- Clamps a busway plug to the busway's flange. The fitter works at height and only turns a bolt from the front; the hook must swing behind the flange by itself, and clear again when the bolt is loosened.
- Datum: the bolt's axis, in the plane of the flange's back.
- M8 draw bolt with a nylon patch, whose drag turns the hook. At 6 N m it pulls 6 / (0.2 x 0.008) = 3.7 kN.
- Flange edge 9 to one side of the axis; the busway's body starts at 21.
- On the other side a fixed heel pad, level with the flange's back, runs from 6 to 17 from the axis.
- A 4 mm stop pin stands in that pad, 11.5 from the axis. It must stop the hook at both ends of a 90 degree swing.
- Dry factory air, bare steel flange.
- Four a plug, so 2,400 a year.

A flat lever does the whole job: toe on the flange, heel on the pad, bolt between them. It is laser cut from 10 mm S355, tapped M8 and zinc plated.

- **Toe:** it reaches 19 mm from the bolt and so laps the flange by 10 mm. Its leading corner swings at 20.4 mm, just inside the 21 mm to the busway's body.
- **Clearing:** the flank beside the bolt is flat at 7.5 mm. Turned through 90 degrees, the hook passes the flange's edge with 1.5 mm to spare.
- **Stops:** one edge of the tail meets the pin when the bolt is tightened. A second edge, at right angles to it, meets the pin when the bolt is loosened.
- **Strength:** the toe presses with about 3.7 x 11 / 25 = 1.6 kN. At the threaded hole 8.5 mm of width is left, so the stress is 1,600 x 14 / (8.5 x 10² / 6) = 158 N/mm², under half of yield.

The part in CadQuery (millimetres):

```python
"""Hook. Tightening turns it until its tail meets the stop pin, with its toe behind the busway's flange; loosening turns it clear."""

import cadquery as cq

HOOK_T = 10
HOOK_FLANK = 7.5
SPRING_PIN_D = 4

stop = SPRING_PIN_D / 2
hook = (
    cq.Workplane("XZ")
    .circle(9)
    .extrude(-HOOK_T)
    .moveTo(-9, HOOK_FLANK)
    .rect(18, 9, centered=False)
    .cutBlind(-HOOK_T)
    .polyline([(18, stop), (18, HOOK_FLANK), (-19, HOOK_FLANK), (-19, -HOOK_FLANK), (-14, -12.5), (-stop, -12.5), (-stop, stop)])
    .close()
    .extrude(-HOOK_T)
    .moveTo(0, 0)
    .circle(8 / 2)
    .cutBlind(-HOOK_T)
)

result = hook
```
